This is the elbow piece that joins a roll joint to a bend joint in a surgical arm. Take the datum where the two axes cross: roll axis along z, bend axis along y.

Each joint drive ends in a flange 121.9 across and 5.5 thick, with twelve 4.5 holes on a 114 circle (first at 15° from x) and a 4 mm dowel at x = +57. The flange faces seat at z = 152.5 and y = -44.5. The drives enter from +z and +y. A lip seal, 122 outside and 6 wide, sits 23 to 29 from each flange face toward the mouth.

The neighbouring links are 136 across, the arm's base 138, and they start at z = 183 and y = +0.5. The one on the bend joint swings 120° either way from straight. A 4.5 mm cable bundle runs from drive to drive inside. Either joint can load the link with 224 N m. It gets wiped and splashed. We need 120 a year.

Two round seats on crossing axes, joined by a hollow bend with room for cables, suit a casting. I use A356, sand cast on cores and parted on the middle plane, and mill only the seats and the two end faces.

The ends are 136 across to match the neighbouring links and stop at z = 182 and y = -0.5, which leaves a 1 mm running gap. A sand-cast face can be out by about as much, so each end is faced in the same clamping as its seat. Each seat is a 122 bore that takes both flange and seal, so one cut lines them up. Behind it is a ring 10 thick with a 102 opening. The ring takes twelve M4 threads and the dowel hole, and the opening passes the cables.

The walls are 4 mm. At the neck, an oval of about 127 × 112, the section modulus is roughly 40,000 mm³, so 224 N m gives about 6 MPa. Casting sets the wall, not strength. The bores are cast with 2 mm of stock all round for machining, and the end faces with 2 mm too.

CAD program (CadQuery, mm):

```python
"""Lower link."""

import math
import cadquery as cq

LOWER_L = 182.5
SEAM = 0.5  # each link stops this short of a seam
WALL = 4
LOWER = ((68, 182, -68, 182, 68, 2, 2, .5), (66, 152, -69, 152, 66, 2, 2, .5), (56, 124, -75, 118, 62, 2.2, 2, .5), (40, 103, -85, 80, 56, 2.1, 2.1, .54),
         (22, 90, -95, 36, 57, 2, 2.3, .55), (3, 82, -99, -10, 63, 2, 2.5, .53), (-7, 75, -84, -49, 67, 2.1, 2.4, .5), (-6, 69, -44, -66, 68, 2, 2.1, .5),
         (-SEAM, 68, -SEAM, -68, 68, 2, 2, .5))
ROLL_DEPTH = 30
BEND_DEPTH = 44.5
RING = 10
STOCK = 2
PITCH = 0.7
FLANGE_D, FLANGE_T = 122, 5.5
OUT = (4, 12, 114, 12, 15)  # screws: thread, length, circle, count, first angle
DOWEL = (4, 8, 3.3)


def section(y0, z0, y1, z1, half, n0, n1, mid):
    """The two sides of one section of a link."""
    a, b = cq.Vector(0, y0, z0), cq.Vector(0, y1, z1)
    centre, points, ways = a + (b - a) * mid, [], []
    for end, n, way in ((a, n0, 1), (b, n1, -1)):
        turns = [k * math.pi / 200 for k in range(101)][::way]
        fine = [centre + (end - centre) * round(math.cos(t), 9) ** (2 / n) + cq.Vector(half * math.sin(t) ** (2 / n), 0, 0) for t in turns]
        run = [0]
        for p, q in zip(fine, fine[1:]):
            run.append(run[-1] + (q - p).Length)
        for s in [run[-1] * k / 6 for k in range(6)]:
            i = sum(r <= s for r in run) - 1
            points.append(fine[i] + (fine[i + 1] - fine[i]) * ((s - run[i]) / (run[i + 1] - run[i])))
        ways.append(cq.Vector(way * run[-1] / 6, 0, 0))
    points.append(b)
    mirrored = [cq.Vector(-p.x, p.y, p.z) for p in points[::-1]]
    return [cq.Edge.makeSpline(side, tangents=ends, parameters=list(range(13)), scale=False)
            for side, ends in ((points, ways), (mirrored, ways[::-1]))]


def even(rows, count):
    """Rows at even steps on a smooth curve through the given ones: a loft through uneven sections bulges."""
    steps = [(math.dist(a[:2], b[:2]) + math.dist(a[2:4], b[2:4])) / 2 for a, b in zip(rows, rows[1:])]
    rates = [[(v - u) / h for u, v in zip(a, b)] for a, b, h in zip(rows, rows[1:], steps)]
    slopes = [rates[0], *([(p * k + q * h) / (h + k) for p, q in zip(a, b)] for a, b, h, k in zip(rates, rates[1:], steps, steps[1:])), rates[-1]]
    out = []
    for i in range(count):
        s, k = i * sum(steps) / (count - 1), 0
        while k < len(steps) - 1 and s > steps[k]:
            s, k = s - steps[k], k + 1
        t, h = s / steps[k], steps[k]
        out.append([(1 + 2 * t) * (1 - t) ** 2 * a + t * (1 - t) ** 2 * h * p + t * t * (3 - 2 * t) * b + t * t * (t - 1) * h * q
                    for a, b, p, q in zip(rows[k], rows[k + 1], slopes[k], slopes[k + 1])])
    return out


def skin(rows, wall=0, count=32):
    """The smooth body through those rows; with wall, the room inside it."""
    turn = math.copysign(1, (rows[0][1] - rows[1][1]) * (rows[0][2] - rows[0][0]))
    rows, sections = even(rows, count), []
    for k, r in enumerate(rows):
        before, after = rows[max(k - 1, 0)], rows[min(k + 1, count - 1)]
        across, ends = cq.Vector(r[2] - r[0], r[3] - r[1], 0), []
        for i, way in ((0, 1), (2, -1)):
            normal = cq.Vector(before[i + 1] - after[i + 1], after[i] - before[i], 0).normalized() * (turn * way)
            inward = normal if 0 < k < count - 1 else across.normalized() * way
            ends += [r[i] + wall * inward.x, r[i + 1] + wall * inward.y]
        sections.append(section(*ends, r[4] - wall, *r[5:]))
    sides = []
    for k in (0, 1):
        loft = cq.Solid.makeLoft([cq.Wire.assembleEdges([pair[k]]) for pair in sections])
        sides += [face for face in loft.Faces() if face.geomType() == "BSPLINE"]
    caps = [cq.Face.makeFromWires(cq.Wire.assembleEdges(pair)) for pair in (sections[0], sections[-1])]
    return cq.Workplane(obj=cq.Solid.makeSolid(cq.Shell.makeShell(sides + caps)).fix())


LOWER_ROLL = cq.Plane((0, 0, LOWER_L - ROLL_DEPTH), (1, 0, 0), (0, 0, -1))
LOWER_BEND = cq.Plane((0, -BEND_DEPTH, 0), (1, 0, 0), (0, -1, 0))


def cylinder(place, d, z0, z1):
    """A cylinder about the z of a place."""
    return cq.Workplane(place).workplane(offset=z0).circle(d / 2).extrude(z1 - z0)


def pocket(place, depth, less=0, past=3):
    """The recess that takes an output flange, with the opening behind it; less: as cored."""
    recess = cylinder(place, FLANGE_D - 2 * less, -depth - past, -less)
    return recess.union(cylinder(place, OUT[2] - 12, -less, RING + 1))


def lead_in(d, place, z):
    """The chamfer at the mouth of a bore."""
    cone = cq.Solid.makeCone(d / 2 + 1, d / 2, 1, cq.Vector(0, 0, z - 0.2), cq.Vector(0, 0, 1))
    return cq.Workplane(obj=cone.moved(cq.Location(place)))


def bore(side, point):
    """A round hole that runs up from z = 0, from its side (r, z) and the length of its point."""
    outline = [(0, -0.5), *side, (0, side[-1][1] + point)]
    return cq.Workplane("XZ").polyline(outline).close().revolve(360, (0, 0, 0), (0, 1, 0)).val()


def output_threads(place):
    """The threads for an output flange: tapped 1.6 pitches past the screws and drilled 3.5 pitches."""
    d, length, pcd, count, first = OUT
    r, core = d / 2, (d - PITCH) / 2
    thread, depth = length - FLANGE_T + 1.6 * PITCH, length - FLANGE_T + 3.5 * PITCH
    tool = bore([(r, -0.5), (r, thread), (core, thread), (core, depth)], 0.36 * core)
    return cq.Workplane(place).polarArray(pcd / 2, first, 360, count).eachpoint(lambda loc: tool.moved(loc), useLocalCoordinates=True)


def flange_dowel(place):
    """The dowel that clocks an output flange stands between two of its screws."""
    _, _, pcd, count, first = OUT
    d, length, in_flange = DOWEL
    tool = bore([(d / 2, -0.5), (d / 2, length - in_flange + 0.8)], 0.36 * d / 2)
    angle = math.radians(first - 180 / count)
    spot = cq.Location(cq.Vector(pcd / 2 * math.cos(angle), pcd / 2 * math.sin(angle), 0))
    return cq.Workplane(obj=tool.moved(cq.Location(place) * spot))


def lower_room():
    """The cored room of the link."""
    return (
        skin(LOWER, WALL)
        .cut(cylinder(LOWER_ROLL, 150, -ROLL_DEPTH - 2, RING))
        .cut(cylinder(LOWER_BEND, 132, -BEND_DEPTH - 20, RING))
        .union(pocket(LOWER_ROLL, ROLL_DEPTH, STOCK))
        .union(pocket(LOWER_BEND, BEND_DEPTH, STOCK))
    )


link = skin(LOWER).cut(lower_room())
for place, depth in ((LOWER_ROLL, ROLL_DEPTH), (LOWER_BEND, BEND_DEPTH)):
    link = link.cut(pocket(place, depth)).cut(lead_in(FLANGE_D, place, SEAM - depth))
for place in (LOWER_ROLL, LOWER_BEND):
    link = link.cut(output_threads(place)).cut(flange_dowel(place))

result = link
```
